- An M4 screw holds a plastic end cover on an aluminium table. The cover would creep under the screw, so this part must take the clamping force past it.
- Where the screw passes, 3.0 mm of plastic is left under a recess.
- One side bears on the table's flat end face, around the M4 thread. On the other lies a steel cup, 9.1 mm in outside diameter with a 4.2 mm hole, under the screw's head.
- Clamping force: about 1.2 kN, from 1 N m on the screw.
- It has to stay in the plastic cover while that is handled before assembly.
- Four per cylinder, 24,000 a year.

The force needs a metal path exactly as long as the plastic is thick, so this is a 3.0 mm sleeve. It is turned from 303 stainless bar, which cuts freely and needs no plating.

The bore is 4.2 mm to pass the screw. With 6 mm outside, the flat end puts 14.4 mm² on the aluminium: 1200 / 14.4 = 83 MPa, which 6063 stands. A 5 mm outside would leave 5.8 mm² and over 200 MPa, and would sink in.

The outer edge at one end has a 0.3 mm chamfer, which leads the sleeve into a slightly tight hole in the cover, so it stays put by itself. That end bears on the steel cup. Its area is down to 9 mm², and the 133 MPa there is no trouble between two steels.

The part in CadQuery (millimetres):

```python
"""Spacer 25."""

import cadquery as cq


class B25:
    # Table end cover
    end_screw_d = 4
    end_sink = (9.3, 3)
    spacer_d = 6


END_COVER_T = 6
SPACER_LEAD = 0.3


def spacer_size(s):
    """Outside, bore, length."""
    return s.spacer_d, s.end_screw_d + 0.2, END_COVER_T - s.end_sink[1]


s = B25

outside, bore, length = spacer_size(s)
spacer = (
    cq.Workplane("XY")
    .circle(outside / 2)
    .extrude(length)
    .faces(">Z")
    .edges()
    .chamfer(SPACER_LEAD)
    .faces(">Z")
    .workplane()
    .hole(bore)
)

result = spacer
```
